A toy puppy has a plump, upright curled tail, made in two halves that are glued on the toy's middle plane; this is the left one. Measured from the centre of the tail's seat on the rump (aft, up), the right half offers 2.5 mm sockets at (−2.5, 28) and (7, 15.5), and its half of a 7.1 mm bore that runs upright through the datum. The seat leans 35° aft, and a 7.1 mm hole in the rump lets a fixing reach down to 8.5 mm below the datum, where a 3 × 10 mm screw with a 10 mm flange comes up from inside. Children will lift the toy by its tail, and the safety test pulls at 90 N. We need 100,000 a year.

A closed curl cannot be cored in one piece, so each half is an open ABS shell, moulded sideways from the glue plane with 1.6 mm walls. Two pegs of 2.35 mm, 3 mm long, line it up with the sockets while the glue sets.

The pull decides the root. If each half carried half a stud, the screw would wedge the glue joint open. This half therefore carries the whole 7 mm stud, which crosses the middle plane into the other half's bore. Its pilot is 2.4 mm wide and 10.3 mm deep for the 10 mm screw, which enters it by 9.7 mm. At 90 N the ring round the pilot, 34 mm², sees 2.6 MPa. That is for a pull straight along the stud. Sideways at the middle of the curl, 17.5 mm above the datum, 90 N makes 1.6 N m. The stud alone would see 47 MPa, more than the 40 or so at which ABS yields, so the seat must take the tilt: its edge lies 7.7 mm to the side, and the stud is then pulled with about 205 N, or 6 MPa.

The stud grows out of a floor 3.5 mm thick that lies at the seat's 35°, so the tail can sit flat on the rump. The stud ends 8.2 mm below the datum, 0.3 mm short of the rump's face round the hole. If it ended level with that face, the screw's flange would stop on the stud and could leave the tail loose. With the gap, the flange bears on the rump alone and draws the tail onto its seat.

The model, in CadQuery:

```python
"""Left tail half. x points to the toy's left, y aft and z up; the brief's datum, the centre of the seat, is TAIL_ROOT, not the origin."""

import math
import cadquery as cq

DRAFT = 0.6
THIN_WALL = 1.6
BIG_STUD_D = 7
BIG_PILOT_D = 2.4
BIG_PILOT_DEEP = 10.3
PEG_D, PEG_LONG, PEG_BOSS_D = 2.5, 3, 5  # they locate two shells
SLIP = 0.15
LEAD = 0.3
TAIL_MASSES = (
    ((0, 71.5, 134), (8, 8.5, 9), 2, 1),  # tip
    ((0, 80.5, 124), (7.5, 10.5, 16), 2, 6),  # curl
    ((0, 74, 108), (8, 10, 11), 2, 6),  # root
)
TAIL_MIDDLE, TAIL_EXTENT, TAIL_SECTIONS = (0, 78, 123), (9, 11, 21), (28, 40)
TAIL_ROOT, TAIL_SLOPE, TAIL_FLOOR, TAIL_STUD_Z = (0, 74, 106.5), 35, 3.5, 98.3  # the stud ends 0.3 short of the rump's face, so that the screw's flange clamps the tail
TAIL_PEGS = ((71.5, 134.5), (81, 122))
TAIL_PLANE = cq.Plane(TAIL_ROOT, (1, 0, 0), (0, math.sin(math.radians(TAIL_SLOPE)), math.cos(math.radians(TAIL_SLOPE))))
TAIL_STUD = (*TAIL_ROOT[:2], TAIL_STUD_Z)


def merge(a, b, radius):
    return min(a, b) - max(radius - abs(a - b), 0) ** 3 / (6 * radius ** 2)


def gap(point):
    """How far a point lies outside the skin."""
    total = 1e3
    for centre, sizes, n, blend in TAIL_MASSES:
        reach = steep = 0
        for v, c, size in zip(point, centre, sizes):
            u = abs(v - c) / size + 1e-9
            reach, steep = reach + u ** n, steep + (u ** (n - 1) / size) ** 2
        total = merge(total, reach * (1 - reach ** (-1 / n)) / math.sqrt(steep), blend)
    return total + 0.3 * math.tanh(abs(point[0]) / 10)  # draft beside the parting


def spot(start, way):
    """The point and normal of the skin, out from start."""

    def along(t):
        return [s + t * w for s, w in zip(start, way)]

    a, b = 0.01, 2
    gap_a, gap_b = gap(along(a)), gap(along(b))
    while abs(gap_b) > 1e-4:
        t = b - gap_b * (b - a) / (gap_b - gap_a)
        gap_t = gap(along(t))
        a, gap_a = (b, gap_b) if gap_t * gap_b < 0 else (a, gap_a / 2)
        b, gap_b = t, gap_t
    p = along(b)
    normal = [gap([v + 0.01 * (i == k) for i, v in enumerate(p)]) - gap_b for k in range(3)]
    return cq.Vector(*p), cq.Vector(*normal).normalized()


def ray(tilt, turn):
    way = (math.cos(tilt), math.sin(tilt) * math.cos(turn), math.sin(tilt) * math.sin(turn))
    return spot(TAIL_MIDDLE, [w * size for w, size in zip(way, TAIL_EXTENT)])


def net():
    """Rows of points and normals over the skin, to beyond the parting."""
    steps = [[2 * k / count - 1 for k in range(count + 1)] for count in TAIL_SECTIONS]
    disc = [[(u * math.sqrt(1 - v * v / 3), v * math.sqrt(1 - u * u / 3)) for v in steps[1]] for u in steps[0]]
    return [[ray(math.radians(108) * math.hypot(u, v), math.atan2(v, u)) for u, v in row] for row in disc]


TAIL_NET = net()


def half(inset=0, start=0):
    """The solid on the left side, inset from the skin, from start beyond the parting."""
    wires = [
        cq.Wire.assembleEdges([cq.Edge.makeSpline([p - n * inset for p, n in row], parameters=list(range(len(row))))])
        for row in TAIL_NET
    ]
    skin = next(face for face in cq.Solid.makeLoft(wires).Faces() if face.geomType() == "BSPLINE")
    stock = cq.Workplane("YZ", origin=(start, *TAIL_MIDDLE[1:])).rect(300, 300).extrude(100)
    return cq.Workplane(obj=min(stock.val().split(skin).Solids(), key=lambda part: part.Volume()))


def below_tail(rise):
    return (
        cq.Workplane(TAIL_PLANE.rotated((0, -DRAFT, 0)))
        .workplane(offset=rise)
        .rect(60, 60)
        .extrude(-30 - rise)
    )


# No core reaches round the curl, so the tail is two hollow halves with a seam
room = half(THIN_WALL, -1).cut(below_tail(TAIL_FLOOR))
for y, z in TAIL_PEGS:
    tip = (PEG_BOSS_D - 1) / 2
    boss = cq.Solid.makeCone(tip, tip + 14 * math.tan(math.radians(DRAFT)), 14, cq.Vector(-2, y, z), cq.Vector(1, 0, 0))
    room = room.cut(cq.Workplane(obj=boss))

pegs = (
    cq.Workplane("YZ")
    .pushPoints(TAIL_PEGS)
    .circle((PEG_D - SLIP) / 2)
    .extrude(-PEG_LONG)
    .faces("<X")
    .chamfer(LEAD)
)

stud = (
    cq.Workplane("XY", origin=TAIL_STUD)
    .circle(BIG_STUD_D / 2)
    .extrude(18)
    .faces("<Z")
    .chamfer(LEAD)
    .intersect(below_tail(TAIL_FLOOR))
)

# A hole with a lead-in, which then narrows by the draft
pilot = (
    cq.Workplane("XZ", origin=TAIL_STUD)
    .polyline([
        (0, 0),
        (BIG_PILOT_D / 2 + LEAD, 0),
        (BIG_PILOT_D / 2, LEAD),
        (BIG_PILOT_D / 2 - (BIG_PILOT_DEEP - LEAD) * math.tan(math.radians(DRAFT)), BIG_PILOT_DEEP),
        (0, BIG_PILOT_DEEP),
    ])
    .close()
    .revolve(360, (0, 0, 0), (0, 1, 0))
)

tail = half().cut(below_tail(0)).cut(room).union(pegs).union(stud).cut(pilot)

result = tail
```
